- Connects a small gear servo to the flat paddle that turns discs over beside a conveyor.
- Datum: the servo's flange face and its horizontal shaft axis.
- The flange is screwed to the back of a fixed bracket plate, which takes up the first 4 mm in front of it. The hub turns clear of this plate.
- Shaft: 8 mm, 22 mm long, with a flat that faces up when the paddle is at rest.
- The paddle's upper face lies 9.6 mm below the axis. Two M4 screws come up through it, 10 mm to each side of the axis and 15 mm from the flange, and enter the hub by 10 mm.
- Passing discs come to within 28 mm of the flange at shaft height.
- Paddle, cups and disc weigh 0.1 kg, at most 70 mm from the axis. Half a turn takes 0.5 s.
- In a jam the servo can hold 1.5 N m, and 4.5 N m for a moment.
- 80 a year.

In normal work the hub carries little: 0.1 kg × 9.81 × 0.07 m = 0.07 N m of weight, and less for acceleration. A jam sets the grip: 1.5 N m is 375 N at the shaft's 4 mm radius, and the peak is three times that. Whether one set screw holds the peak is to be tested.

A milled block of 6061, 30 × 16 × 20 mm, anodised, is enough. It starts 7 mm from the flange, 3 mm clear of the bracket, and ends at 23 mm, 5 mm short of the passing discs. The 8 mm bore holds 15 mm of the shaft.

The underside is flat and 9.6 mm below the axis, so the paddle bolts straight on. Its two M4 threads run right through the block and leave 4 mm of metal beside the bore. A third M4 thread comes down from the top to the shaft's flat; with 6.4 mm of metal above the bore, the set screw has enough thread.

CAD program (CadQuery, mm):

```python
"""Flipper hub."""

import cadquery as cq

DISC_T = 1.2
CUP_H = 10
CUP_GIVE = 1
SHAFT_D = 8
PADDLE_SCREWS = [(-10, -15), (10, -15)]

PADDLE_TOP = CUP_GIVE - CUP_H - DISC_T / 2  # from the flipper's axis

shaft = cq.Workplane("XZ", origin=(0, -7, 0)).circle(SHAFT_D / 2).extrude(16)
paddle_screws = (
    cq.Workplane("XY", origin=(0, 0, PADDLE_TOP))
    .pushPoints(PADDLE_SCREWS)
    .circle(4 / 2)
    .extrude(20)
)
set_screw = cq.Workplane("XY", origin=(0, -15, 0)).circle(4 / 2).extrude(12)

hub = (
    cq.Workplane("XY", origin=(0, -15, PADDLE_TOP))
    .box(30, 16, 20, centered=(True, True, False))
    .cut(shaft)
    .cut(paddle_screws)
    .cut(set_screw)
)

result = hub
```
